Around the 10 inch touch display of a hire robot goes a frame that protects its edges from knocks and cleaning cloths. The datum is the front of a 2 mm back plate, 244 × 160 mm with R4 corners, which carries the display on its own posts. The display's body is 222 × 138 mm and ends 17.5 mm in front of the plate. Its glass, 215 × 131 mm with R2.5 corners, stands forward to 19.7 mm.

M3 screws come through the back plate at its corners, on 233 × 149 mm, so that hirers find none in front. Two thin leads, up to 2.5 mm, leave at the middle of the lower edge, 4.5 mm in front of the plate. Users lean on the frame with 150 N. We build 200 robots a year, with one frame each.

For 200 a year a mould or die is hard to justify, and a folded frame would have open corners at the glass. I mill it from aluminium plate and powder coat it.

It is 20 mm deep, so the glass sits 0.3 mm below the front and the frame takes the knocks. The window, 216 × 132 mm, leaves 0.5 mm round the glass. The 2 mm front lip ends 0.5 mm short of the display's body, so leaning on the frame doesn't press on the display.

Walls of 3 mm are too thin for threads. The hollow therefore leaves a solid block in each corner, with 8 mm of M3 thread, and these blocks stand clear of the display by 1.5 mm in both width and height. A notch 8 mm wide and 7 mm high in the lower wall lets the leads out. Everything but the rounded front edge is cut from behind in one clamping.

The part in build123d (millimetres):

```python
"""Screen housing."""

from build123d import *

SCREEN_W = 244
SCREEN_H = 160
SCREEN_T = 20
SCREEN_R = 4
SCREEN_EDGE = 1.5
SCREEN_WALL = 3
BEZEL_T = 2
WINDOW = (216, 132)
WINDOW_R = 2.5
LEAD_WAY = (8, 7)
SHELL_SCREWS = (233, 149)
SHELL_THREAD = 8
PITCH = {3: 0.5, 4: 0.7, 5: 0.8, 6: 1, 8: 1.25, 10: 1.5, 22: 1}
SUB = Mode.SUBTRACT


def outline(points, plane=Plane.XY):
    """A closed sketch through (u, v) corners; a third number rounds that corner."""
    area = sum(a[0] * b[1] - b[0] * a[1] for a, b in zip(points, points[1:] + points[:1]))
    with BuildSketch(plane) as sketch:
        Polygon(*[p[:2] for p in (points if area > 0 else points[::-1])], align=None)
        for p in points:
            if len(p) > 2 and p[2]:
                fillet(sketch.vertices().sort_by_distance((p[0], p[1], 0))[0], p[2])
    return sketch.sketch


def both_sides(half):
    """The corners of the right half, and their mirror image."""
    return half + [(-p[0], *p[1:]) for p in reversed(half)]


def corners(u0, u1, v0, v1, r=0):
    return [(u0, v0, r), (u1, v0, r), (u1, v1, r), (u0, v1, r)]


def grid(du, dv, at=(0, 0)):
    return [(at[0] + a * du / 2, at[1] + b * dv / 2) for a in ((-1, 1) if du else (0,)) for b in ((-1, 1) if dv else (0,))]


def prism(points, w0, w1, plane=Plane.XY, mode=Mode.ADD):
    """Extrudes an outline from w0 to w1 along the plane's normal."""
    extrude(outline(points, plane.offset(w0)), w1 - w0, dir=plane.z_dir, mode=mode)


def rounds(d, w0, w1, at=((0, 0),), plane=Plane.XY, mode=Mode.ADD):
    with BuildSketch(plane.offset(w0)) as sketch:
        with Locations(*at):
            Circle(d / 2)
    extrude(sketch.sketch, w1 - w0, dir=plane.z_dir, mode=mode)


def holes(d, w0, w1, at=((0, 0),), plane=Plane.XY):
    rounds(d, w0, w1, at, plane, SUB)


def blind_threads(size, depth, at, plane):
    """Tapped holes into the face that the plane lies on, drilled two pitches deeper."""
    holes(size, -depth, 0, at, plane)
    holes(size - PITCH[size], -depth - 2 * PITCH[size], 0, at, plane)


def facing(origin, normal, x_dir=(1, 0, 0)):
    return Plane(origin=origin, x_dir=x_dir, z_dir=normal)


DOWN = facing((0, 0, 0), (0, 0, -1))

w, h = SCREEN_W / 2 - SCREEN_WALL, SCREEN_H / 2 - SCREEN_WALL
u, v = SHELL_SCREWS[0] / 2 - 4, SHELL_SCREWS[1] / 2 - 4
boss = [(w, v, 3.2), (u, v, 3), (u, h, 3.2)]
with BuildPart() as part:
    with BuildSketch():
        RectangleRounded(SCREEN_W, SCREEN_H, SCREEN_R)
    extrude(amount=SCREEN_T)
    fillet(part.edges().group_by(Axis.Z)[-1], SCREEN_EDGE)
    prism(both_sides([(x, -y, r) for x, y, r in reversed(boss)] + boss), 0, SCREEN_T - BEZEL_T, mode=SUB)
    prism(corners(-WINDOW[0] / 2, WINDOW[0] / 2, -WINDOW[1] / 2, WINDOW[1] / 2, WINDOW_R), 0, SCREEN_T, mode=SUB)
    prism(corners(-LEAD_WAY[0] / 2, LEAD_WAY[0] / 2, -SCREEN_H, 0), 0, LEAD_WAY[1], mode=SUB)
    blind_threads(3, SHELL_THREAD, grid(*SHELL_SCREWS), DOWN)

result = part.part
```
